- End fitting for the left end of a waist belt on a worn lifting frame. The belt must be easy to pull tight and let out.
- Datum: body's midline, hip axis (y 0, back positive), belt's centre line (height 0).
- It mounts on the front edge of a 4 mm metal sheet that ends at y -43, and there runs from height -19 to 33. The sheet's inner face is 179 mm out at height 0 and leans inward 10° as it rises.
- Two M3 screws come through the sheet from outside, at y -38, heights -11 and 14.
- The hip's plate lies flat on the sheet's outer face and hides the upper screw, so the post goes on first, and nothing may stand proud of that face.
- Belt: 50 mm wide, 2.5 thick with its facing, folded back on itself.
- The thigh joint swings close below, on the outer side.
- Allow 150 N of belt pull, a hard tug by hand. Sweat and body contact.
- 200 a year.

Webbing runs best round a smooth round bar, so the belt turns on a 5 mm steel bar and the post only has to hold it. The post is sintered in PA12, which allows soft corners against the body and a seat at 10° without extra work. The ears reach as far in as the belt does, where square rims would dig into the wearer, so theirs are rounded by 1 mm.

Two ears, 4 mm thick and 52 mm apart, carry the bar 7.5 mm inboard of the post's face. That leaves 5 mm for a belt of 2.5, enough to slide when it is pulled. The belt doubles back there, so a tug of 150 N loads the bar with up to 300. Each ear takes 150 N on 5 x 4 mm, or 7.5 MPa.

The body wraps round the sheet's front edge, to keep cut metal off the wearer, but it covers the full edge only down to height -3. Below that the sheet leans out past the post, and at its lower corner all 4 mm of the edge are bare. The thigh joint needs the room, so the sheet's designer is asked to round the sheet's own edges there by 0.5 mm, and no sheet may be fitted without that. The screws go into M3 inserts, because threads in the plastic itself would wear with refitting. The tug also pries at them: the bar lies 19 mm inboard of the sheet, and the screws only 5 mm behind its front edge, on which the post tips. 300 x 19 / 5 is 1140 N, or about 570 on each insert. That comes close to what a 5 mm long M3 insert can hold in plastic, so one must first be pulled from a sintered sample, and hold 1000 N. The lower outer corner is cut back by 5 mm across and 16 up, to let the thigh joint pass.

CAD program (CadQuery, mm):

```python
"""Belt post left."""

import math
import cadquery as cq

HIP_X, HIP_Z = 193, 377  # middle of a hip drive's output face
CANT = 10  # hip modules and struts lean inward
INSERT_L = 5  # M3 heat-set inserts
SEAM = 0.3  # from the sheet's front edge, and below its outer face
FRAME_IN = -10.5
INNER_PLATE_T = 4
BAR_D = 5
BELT_BAR_L = 60
SHEET_T = 4
BELT_H = 50
ANCHOR_FRONT = -43
ANCHOR_BOTTOM = 322
ANCHOR_TOP = 385
BELT_POST, POST_SCREW_Y, POST_SCREWS_Z, FRONT_BAR = (167, 182, -48, -33), -38, (341, 366), (159.5, -40)  # inner and outer face, front, back
POST_RELIEF = (5, 16)
EAR_RIM_R = 1  # the ears reach as far in as the belt, so their rims are soft


def cos(angle):
    return math.cos(math.radians(angle))


def sin(angle):
    return math.sin(math.radians(angle))


def anchor_plane():
    """On the sheet's outer face: x runs outward, y back, and z up the sheet."""
    inset = FRAME_IN - INNER_PLATE_T
    return cq.Plane(
        origin=(HIP_X + inset * cos(CANT), 0, HIP_Z + inset * sin(CANT)),
        xDir=(cos(CANT), 0, sin(CANT)),
        normal=(-sin(CANT), 0, cos(CANT)),
    )


def make_lug(z, height):
    """An ear round the steel bar, running into the post."""
    (xa, y), ra = FRONT_BAR, BAR_D / 2 + 2.5
    xb, rb = BELT_POST[0] + 3, 6
    lean = (rb - ra) / (xb - xa)
    rise = math.sqrt(1 - lean**2)
    return (
        cq.Workplane("XY", origin=(0, 0, z))
        .moveTo(xa - ra * lean, y - ra * rise)
        .lineTo(xb - rb * lean, y - rb * rise)
        .threePointArc((xb + rb, y), (xb - rb * lean, y + rb * rise))
        .lineTo(xa - ra * lean, y + ra * rise)
        .threePointArc((xa - ra, y), (xa - ra * lean, y - ra * rise))
        .close()
        .extrude(height)
        .faces("|Z")
        .edges()
        .fillet(EAR_RIM_R)
    )


def make_belt_post_left():
    """Caps the sheet's front end, and holds the steel bar of the front belt. x runs from the body's midline and y from the hip axis; the belt's centre line is at z = 352."""
    (post_in, post_out, post_front, post_back), (relief_x, relief_z), plane = BELT_POST, POST_RELIEF, anchor_plane()
    ear = (BELT_BAR_L - BELT_H) / 2 - 1

    post = (
        cq.Workplane("XY", origin=(0, 0, ANCHOR_BOTTOM))
        .polyline([(post_in, post_front), (post_out, post_front), (post_out + 3, post_back), (post_in, post_back)])
        .close()
        .extrude(ANCHOR_TOP - ANCHOR_BOTTOM)
        .edges("|Z and <Y")
        .fillet(4)
        .edges("|Z and <X and >Y")
        .fillet(2)
    )
    side = (
        cq.Workplane("XZ")
        .polyline([
            (post_in - 1, ANCHOR_BOTTOM),
            (post_out + 1 - relief_x, ANCHOR_BOTTOM),
            (post_out + 1, ANCHOR_BOTTOM + relief_z),
            (post_out + 1, ANCHOR_TOP),
            (post_in - 1, ANCHOR_TOP),
        ])
        .close()
        .extrude(60)
        .edges("|Y and >Z and >X")
        .fillet(6)
        .edges("|Y and >Z and <X")
        .fillet(3)
        .edges("|Y and <Z and (not <X)")
        .fillet(3)
    )
    post = post.intersect(side)

    for z in (ANCHOR_BOTTOM, ANCHOR_BOTTOM + BELT_BAR_L - ear):
        post = post.union(make_lug(z, ear))

    # the hole of the steel bar, with room for its glue
    bar_d = BAR_D + 0.1
    post = (
        post.copyWorkplane(cq.Workplane("XY", origin=(0, 0, ANCHOR_BOTTOM + BELT_BAR_L)))
        .pushPoints([FRONT_BAR])
        .cskHole(bar_d, bar_d + 2 * 0.5, 90, BELT_BAR_L)
    )

    sheet = (
        cq.Workplane(plane)
        .polyline([
            (-SHEET_T, ANCHOR_FRONT - SEAM),
            (-SEAM, ANCHOR_FRONT - SEAM),
            (-SEAM, -60),
            (20, -60),
            (20, 0),
            (-SHEET_T, 0),
        ])
        .close()
        .extrude(80, both=True)
    )
    post = post.cut(sheet)

    # M3 inserts, facing outward under the sheet
    seat = cq.Plane(origin=plane.toWorldCoords((-SHEET_T, 0, 0)), xDir=(0, 1, 0), normal=plane.xDir)
    return (
        post.copyWorkplane(cq.Workplane(seat))
        .pushPoints([(POST_SCREW_Y, (z - plane.origin.z) / cos(CANT) + SHEET_T * 0) for z in POST_SCREWS_Z])
        .hole(3 + 1, INSERT_L + 1)
    )


result = make_belt_post_left()
```
